Design the lower half of a pool cleaner's hollow U handle. It carries the lift, 150 N on the bar along x, into two hubs.

All sizes are from the hub axis at mid-width: x toward the bar, y along the axis, z up. The upper half closes on a seam at z = -30.5, which curves up toward the hubs from x = 110 on a 190 mm radius. There the arms span y = ±169 to ±193 and the bar x = 180 to 211. Its screws, 3.5 mm, come down at (194, ±179), (195.5, 0) and (36, ±181). The last two pass a tongue on each hub, whose underside is at z = -19.5. The hubs are 45 mm across. Foam in the bar reaches 15 mm below the seam.

Folded with this half down, the bar rests on the hull at x = 177, z = -44.9; from there the hull falls outward at 57 degrees. 20,000 a year, outdoors.

This half takes the screws' threads, the hub tongues and the folded handle's weight. It is moulded in ASA, which stands sun and takes thread-forming screws.

It is 17 mm deep with 2 mm walls, so the foam's 15 mm fits. As a simple beam of 362 mm the bar sees 13.6 N m; this channel alone would carry it below 20 MPa.

Three bosses in the bar rise 1 mm past the seam to meet the upper half. At each hub, a 7 mm boss and two ribs, 7 mm either side of the screw, support the tongue. The pilots are 2.6 mm across. Thin pegs inside each arm stand 2 mm above the seam and align the halves while the screws go in.

Two ribs, 1.8 mm thick at y = ±15, reach in to x = 177 and take the contact with the hull. The arm's end is cut to a 22.8 mm radius, 0.3 mm clear of the hub.

CAD program (CadQuery, mm):

```python
"""Handle bottom."""

import math
import cadquery as cq

DRAFT = 1.0
GAP = 0.3
HUB_R = 22.5
HANDLE_WALL = 2
REST_X = 177
REST_Y = 15
REST_Z = -44.9
ARM_IN, ARM_OUT, BAR_IN, BAR_OUT = 169, 193, 180, 211
HANDLE_SEAM = -30.5
HANDLE_BEND_X = 110
HANDLE_BEND_R = 190
HANDLE_DOWN = 17
ROOT_SCREW = (36, 181)
TONGUE_Z = -19.5
TONGUE_T = 7
HANDLE_PEG_X = 140
BAR_SCREWS = [(194, -179), (195.5, 0), (194, 179)]
PILOT = 2.7
BOSS = 7
BOTH = (-1, 1)


def tan(degrees):
    return math.tan(math.radians(degrees))


def box(x0, x1, y0, y1, z0, z1):
    return (
        cq.Workplane("XY")
        .box(abs(x1 - x0), abs(y1 - y0), abs(z1 - z0))
        .translate(((x0 + x1) / 2, (y0 + y1) / 2, (z0 + z1) / 2))
    )


def peg(tip, root, d, draft=DRAFT):
    """A round boss, pin or hole: d across at its tip, and wider toward its root by the draft."""
    way = cq.Vector(root) - cq.Vector(tip)
    return cq.Workplane(
        obj=cq.Solid.makeCone(d / 2, d / 2 + way.Length * tan(draft), way.Length, cq.Vector(tip), way)
    )


def rounded(w, h, r):
    return cq.Sketch().rect(w, h).vertices().fillet(r)


def pad(tip, root, w, h, r=0, draft=DRAFT):
    """A rib, pad or pocket: w (along x) by h at its tip, corners r, and wider toward its root by the draft."""
    way = cq.Vector(tip) - cq.Vector(root)
    grow = way.Length * tan(draft)
    if r:
        profile = rounded(w + 2 * grow, h + 2 * grow, r + grow)
    else:
        profile = cq.Sketch().rect(w + 2 * grow, h + 2 * grow)
    return (
        cq.Workplane(cq.Plane(origin=root, xDir=(1, 0, 0), normal=way))
        .placeSketch(profile)
        .extrude(way.Length, taper=draft)
    )


def handle_seam(x):
    return HANDLE_SEAM + (HANDLE_BEND_R - math.sqrt(HANDLE_BEND_R ** 2 - (HANDLE_BEND_X - x) ** 2) if x < HANDLE_BEND_X else 0)


def handle_body(inset=0.0):
    """The bottom half of the U, below its seam; with inset, the room inside, which reaches past the seam."""
    lean = 5
    start = HANDLE_SEAM + bool(inset)
    body = (
        cq.Workplane(cq.Plane(origin=(0, 0, start), xDir=(1, 0, 0), normal=(0, 0, -1)))
        .placeSketch(rounded(2 * (BAR_OUT - inset), 2 * (ARM_OUT - inset), 18 - inset))
        .extrude(HANDLE_DOWN - inset + bool(inset), taper=lean)
        .cut(pad((0, 0, start + 1), (0, 0, HANDLE_SEAM - HANDLE_DOWN - 1),
                 2 * (BAR_IN + inset), 2 * (ARM_IN + inset), 6 + inset, lean))
    )
    body = body.faces("<Z").edges().fillet(7.5 - inset)
    body = body.intersect(box(HANDLE_BEND_X, 300, -300, 300, -100, 0))
    centre = cq.Vector(HANDLE_BEND_X, 0, HANDLE_SEAM + HANDLE_BEND_R)
    for face in body.faces("<X").vals():
        bend = cq.Solid.revolve(face, 33 + inset, centre, centre + cq.Vector(0, 1, 0))
        body = body.union(cq.Workplane(obj=bend))
    return body


def under_handle_seam(lift):
    return (
        cq.Workplane("XZ")
        .moveTo(-30, handle_seam(-30) + lift)
        .threePointArc((50, handle_seam(50) + lift), (HANDLE_BEND_X, HANDLE_SEAM + lift))
        .lineTo(300, HANDLE_SEAM + lift)
        .lineTo(300, -150)
        .lineTo(-30, -150)
        .close()
        .extrude(300, both=True)
    )


def hub_room():
    return cq.Workplane("XZ").circle(HUB_R + GAP).extrude(200, both=True)


def handle_screws():
    """Place of each screw, and the height of the face on which the top half's boss bears: the hub's tongue, or the bottom half's boss."""
    return [(ROOT_SCREW[0], s * ROOT_SCREW[1], TONGUE_Z + TONGUE_T) for s in BOTH] + [(x, y, HANDLE_SEAM + 1) for x, y in BAR_SCREWS]


body = handle_body().cut(handle_body(HANDLE_WALL))
floor = under_handle_seam(-HANDLE_DOWN - 0.3)
for x, y, z in handle_screws()[:2]:
    body = body.union(peg((x, y, z - TONGUE_T), (x, y, z - 25), BOSS).cut(floor))
for x, y, z in handle_screws()[2:]:
    body = body.union(peg((x, y, z), (x, y, HANDLE_SEAM - HANDLE_DOWN + 1), BOSS - 0.4))

for s in BOTH:  # ribs that carry the hub's tongue, and pegs that locate the top half
    for x in (ROOT_SCREW[0] - 7, ROOT_SCREW[0] + 7):
        rib = pad((x, s * ROOT_SCREW[1], TONGUE_Z), (x, s * ROOT_SCREW[1], TONGUE_Z - 25), 1.4, 9)
        body = body.union(rib.cut(floor))
    for y in (ARM_IN + 3.4, ARM_OUT - 3.4):
        body = body.union(pad((HANDLE_PEG_X, s * y, HANDLE_SEAM + 2),
                              (HANDLE_PEG_X, s * y, HANDLE_SEAM - HANDLE_DOWN + 3.3), 1.3, 2, draft=0.5))

room = handle_body(1)
for s in BOTH:  # the folded handle rests on these
    rest = pad((REST_X + 4, s * REST_Y, REST_Z), (REST_X + 4, s * REST_Y, HANDLE_SEAM), 8, 1.8)
    body = body.union(rest.cut(room))

body = body.cut(hub_room())
for s in BOTH:
    body = body.cut(box(0, 17, s * (ARM_IN + 3.6), s * (ARM_OUT - 3.6), TONGUE_Z - 0.2, 0))
for (x, y, z), deep in zip(handle_screws(), (18, 18, 15.5, 15.5, 15.5)):
    body = body.cut(peg((x, y, z - deep), (x, y, z), PILOT - 0.1, 0.5))

result = body
```
